The artist holds this piece like a pen for hours, with gloves on. It hangs from the tool's base and carries the needle tip.

Datum is the base's underside. The base is 4 mm thick and tapped M7 x 1; a lock ring with the same thread, 4.5 mm long, jams against it from below. Your lower face must be adjustable from 67 to 73 mm below the datum. Into it screws the tip: M6 x 0.5, with its thread ending 5 mm deep, and then a pilot 5.3 mm across that must seat on a flat shoulder 7 mm deep, to keep ink out. A needle bar moves up and down inside and needs a 4.1 mm passage. The tip takes 10 N sideways, 25.5 mm below your lower face. 300 a year.

Thread length comes first: 6 mm of adjustment, 4 of base and 4.5 of ring make 14.5, so I cut 16 mm of M7. The whole piece is 77.5 mm long.

It is turned from free-cutting brass. The bore is 4.2 mm and nearly 17 diameters long, so it is drilled from both ends. The thread's root wall is then 0.8 mm. At full reach 10 N x 98.5 mm over 13.6 mm³ is 72 MPa, which brass bar stands.

The body is 11 mm across for the fingers, with 36 mm of diamond knurl 0.25 deep, and tapers to the neck between 42 and 58 mm. The lower end is tapped M6 x 0.5 for 6.2 mm, and its 5.5 mm drilling stops square at 7 mm. That step down to the bore is the pilot's seat.

The model, in CadQuery:

```python
"""Grip. Its bore passes a standard needle bar, and leaves it room to lean.
z counts up from the grip's lower face, which hangs 67 to 73 mm below the datum."""

import math

import cadquery as cq

PITCH = {2.5: 0.45, 3: 0.5, 4: 0.7, 5: 0.8, 6: 0.5, 7: 1.0}
TIP_M = 6
TUBE_M = 7
LEAD_IN = {2.5: 0.3, 3: 0.4, 4: 0.5, 5: 0.5, 6: 0.35, 7: 0.6}
EDGE = 0.3
TIP_SPIGOT = 7
GRIP_D = 11
GRIP_L = 77.5
KNURL_AT = 5.5
TAPER_AT = 42
NECK_AT = 58
GRIP_ROUND = 1
GRIP_TAP, GRIP_BORE = 6.2, 4.2
KNURL_STARTS, KNURL_LEAD, KNURL_DEPTH = 24, 60, 0.25  # 30 degree diamonds, drawn pointed
GRIP_ROWS = 29
KNURL_ROW = KNURL_LEAD / KNURL_STARTS / 2


def tap_drill(m):
    return round(m - PITCH[m], 2)


def knurl(d, low, rows):
    """A solid band of diamonds: crests and roots alternate both ways, and each groove runs from root to root."""
    def at(k, row):
        r = d / 2 - (k + row) % 2 * KNURL_DEPTH
        angle = math.radians(k * 180 / KNURL_STARTS)
        return cq.Vector(r * math.cos(angle), r * math.sin(angle), low + row * KNURL_ROW)

    around = range(2 * KNURL_STARTS)
    outlines = [[at(k, row) for k in around] for row in (0, rows)]
    for row in range(rows):
        for k in around:
            cell = [at(k, row), at(k + 1, row), at(k + 1, row + 1), at(k, row + 1)] * 2
            outlines += [cell[root:root + 3] for root in range(4) if (k + row + root) % 2]
    faces = [cq.Face.makeFromWires(cq.Wire.makePolygon(corners, close=True)) for corners in outlines]
    return cq.Solid.makeSolid(cq.Shell.makeShell(faces))


body = (
    cq.Workplane("XZ")
    .polyline([(0, 0), (GRIP_D / 2, 0), (GRIP_D / 2, TAPER_AT), (TUBE_M / 2, NECK_AT), (TUBE_M / 2, GRIP_L), (0, GRIP_L)])
    .close()
    .revolve(360, (0, 0, 0), (0, 1, 0))
    .faces("<Z").edges().fillet(GRIP_ROUND)
    .faces(">Z").edges().chamfer(LEAD_IN[TUBE_M])
)

band = cq.Workplane("XY", origin=(0, 0, KNURL_AT)).circle(GRIP_D).extrude(GRIP_ROWS * KNURL_ROW)

bore = (
    cq.Workplane("XZ")
    .polyline([
        (0, 0),
        (TIP_M / 2, 0),
        (TIP_M / 2, GRIP_TAP),
        (tap_drill(TIP_M) / 2, GRIP_TAP),
        (tap_drill(TIP_M) / 2, TIP_SPIGOT),
        (GRIP_BORE / 2, TIP_SPIGOT),
        (GRIP_BORE / 2, GRIP_L - EDGE),
        (GRIP_BORE / 2 + EDGE, GRIP_L),
        (0, GRIP_L),
    ])
    .close()
    .revolve(360, (0, 0, 0), (0, 1, 0))
)

result = (
    body.cut(band)
    .union(cq.Workplane(obj=knurl(GRIP_D, KNURL_AT, GRIP_ROWS)), clean=False)
    .cut(bore, clean=False)
)
```
